A lifting jack on a pipe handling skid moves sideways on steel bars, 60 × 100 mm with 5 mm corner radii, that slide in box-section sleeves, 68 × 108 mm inside with 3 mm corner radii. This part fills the space between bar and sleeve at the mouth. At full spread the jack, standing on the ground, pushes the bar upward with 26 kN, 590 mm outside the mouth, and the bar still reaches 835 mm into the sleeve. The sleeve has a 12 mm hole in its upper and lower walls, 240 mm from the mouth, for holding the part. Movement is slow and occasional, in rain and dirt from -40 to 45 °C, and the part must be renewable on site. The yearly need is 96.

A dirty, rarely greased slide that must be renewed on site calls for a plastic lining. Acetal takes up little water and runs dry on steel. The tube is extruded in a size of our own, so it needs a die; after that it is only sawn to length and drilled.

The outside is 67.4 × 107.4 mm, which slips into the sleeve with 0.3 mm a side. A 3 mm wall leaves the bar 0.7 mm a side. The outer corners have a 3.5 mm radius, to clear the 3 mm radii in the sleeve.

The length is 820 mm, just within the bar's remaining 835 mm, because length lowers the edge pressure. If the pressure varies evenly along the liner, the peak at the mouth is about 5 N/mm² on the bar's 50 mm flat.

Both 12 mm holes lie at one place, 240 mm from the mouth. Pinned only there, the liner can grow and shrink freely; over 85 K its length changes by almost 8 mm.

CAD program (build123d, mm):

```python
"""Sleeve liner."""

import math
from build123d import *

X = Vector(1, 0, 0)


def box(w, h, wall):
    return {"type": "box", "w": w, "h": h, "wall": wall, "r": 1.5 * wall}


def lining(outer, wall=3, play=0.6):
    """Plastic tube that slips into a box section."""
    return {"type": "box", "w": outer["w"] - 2 * outer["wall"] - play, "h": outer["h"] - 2 * outer["wall"] - play, "wall": wall, "r": wall + 0.5}


SLEEVE = box(80, 120, 6)
SLEEVE_LINER = lining(SLEEVE)
PEG = (12, 10)
SLEEVE_LINED = 820
PEG_AT = 240


def draw_section(s):
    with BuildSketch() as section:
        if s["type"] == "box":
            RectangleRounded(s["w"], s["h"], s["r"])
            RectangleRounded(s["w"] - 2 * s["wall"], s["h"] - 2 * s["wall"], s["r"] - s["wall"], mode=Mode.SUBTRACT)
        elif s["type"] == "channel":
            Rectangle(s["w"], s["h"], align=(Align.CENTER, Align.MIN))
            with Locations((0, s["wall"])):
                Rectangle(s["w"] - 2 * s["wall"], s["h"], align=(Align.CENTER, Align.MIN), mode=Mode.SUBTRACT)
        elif s["type"] == "rect" and s["r"]:
            RectangleRounded(s["w"], s["h"], s["r"])
        elif s["type"] == "rect":
            Rectangle(s["w"], s["h"])
        else:
            Circle(s["d"] / 2)
            if s["type"] == "tube":
                Circle(s["d"] / 2 - s["wall"], mode=Mode.SUBTRACT)
    return section.sketch


section = SLEEVE_LINER
length = SLEEVE_LINED
start = 0
end = 0
across = ()
down = [(PEG_AT, PEG[0])]

spare = 2 * section.get("h", section.get("d"))
with BuildPart() as piece:
    extrude(Plane.YZ.offset(-spare * bool(start)) * draw_section(section), amount=length + spare * (bool(start) + bool(end)), dir=X)
    for x, way, lean in ((0, 1, start), (length, -1, end)):
        if lean:
            split(bisect_by=Plane((x, 0, 0), z_dir=(way, 0, -way * math.tan(math.radians(lean)))))
    for x, d, *offset in across:
        with Locations(Location((x, 0, sum(offset)), (90, 0, 0))):
            Cylinder(d / 2, 500, mode=Mode.SUBTRACT)
    for x, d, *offset in down:
        with Locations((x, sum(offset), 0)):
            Cylinder(d / 2, 500, mode=Mode.SUBTRACT)

result = piece.part
```
